Could you draw the back wall of our classroom robot's box? Two things pass through it: the charging socket, used daily by children, and a bundle of wires.

From the middle of the lower edge (x toward the robot's left, z up, mm), the box is 66 wide and 56 high. Side-wall tabs come through at x = ±30 to ±33, at z = 14.25 and 41.75 (9.5 high) and 28 (6 high). Floor and lid tabs, at z = 0 to 3 and 53 to 56, are at x = ±6 (6 wide) and ±19.5 (9 wide). All are 3 long, and the lid's are 0.2 narrower.

The socket sits at x = −17, z = 40. It has an M12 neck with flats 11 apart above and below, a 13.8 flange outside and a nut inside, 14 across flats. It mustn't turn when a plug is twisted. The wires' snap bushing sits at x = 11, z = 40; it wants a 9.5 hole and a wall no thicker than 3.2.

We build 200 robots a year.

A 3 mm plywood sheet suits both limits: it fills the 3 mm tabs' length flush, and it stays under the bushing's 3.2 mm. Laser cutting makes any hole shape at no extra cost, and I use that for the socket.

Its hole is a 12.2 mm circle cut off by two flats 11.2 mm apart. The socket's own flats have 0.1 mm on each side, so a twisted plug turns against wood and doesn't rely on the nut's grip. The nut, about 16 mm over its corners, stays 5 mm below the lid.

The bushing gets its plain 9.5 mm hole. Between the two holes there are 17 mm of wood, so flange and bushing head don't meet.

Round the edge, the notches are 3 mm deep and 0.2 mm wider than the tabs of floor and side walls, so the panel can be pushed on and glued by hand.

CAD program (build123d, mm):

```python
"""Rear panel, drawn flat. The origin is the panel's middle, 28 above its lower edge; x is toward the robot's left, y is up, and the outer face lies on z = 0."""

from build123d import *

SHEET = 3
BOX_W = 66
BOX_H = 56
FINGER = 6
END_FINGER_W = 9  # the two fingers at each end of an edge, across the box
END_FINGER_H = 9.5  # the same, up the box
FINGER_PLAY = 0.2  # a notch is so much wider than its tab
HARNESS_X = 11
HARNESS_UP = 40
GROMMET_HOLE = 9.5  # for a 3/8 inch snap bushing
JACK_X = -17  # the charging jack takes a 5.5 x 2.1 barrel plug, centre plus
JACK_NECK = (12, 11, 14)  # M12 x 1: diameter, across its flats, length
JACK_PLAY = 0.2


def tabs(length, end):
    """Middle and width of each tab along an edge: a long one near each end, and short ones between."""
    count = round((length - 4 * end) / FINGER) // 2
    outer = length / 2 - 1.5 * end
    return [(-outer, end), *[((2 * k - count + 1) * FINGER, FINGER) for k in range(count)], (outer, end)]


TABS_W = tabs(BOX_W, END_FINGER_W)
TABS_H = tabs(BOX_H, END_FINGER_H)


def finger_row(row, span, extra, upright=False, depth=SHEET):
    """The tabs or notches of two opposite edges that are span apart."""
    with BuildSketch() as fingers:
        for middle, width in row:
            with Locations(Rot(0, 0, 90 * upright)):
                with Locations((middle, (span - depth) / 2), (middle, (depth - span) / 2)):
                    Rectangle(width + extra, depth)
    return fingers.sketch


def end_outline():
    with BuildSketch() as outline:
        Rectangle(BOX_W, BOX_H)
        add(finger_row(TABS_W, BOX_H, FINGER_PLAY), mode=Mode.SUBTRACT)
        add(finger_row(TABS_H, BOX_W, FINGER_PLAY, upright=True), mode=Mode.SUBTRACT)
    return outline.sketch


outline = end_outline()
with BuildPart() as panel:
    extrude(outline, amount=SHEET)
    with BuildSketch():  # two flats keep the charging jack from turning
        with Locations((JACK_X, HARNESS_UP - BOX_H / 2)):
            Circle((JACK_NECK[0] + JACK_PLAY) / 2)
            Rectangle(BOX_W, JACK_NECK[1] + JACK_PLAY, mode=Mode.INTERSECT)
    extrude(amount=SHEET, mode=Mode.SUBTRACT)
    with Locations((HARNESS_X, HARNESS_UP - BOX_H / 2, SHEET)):
        Hole(GROMMET_HOLE / 2)

result = panel.part
```
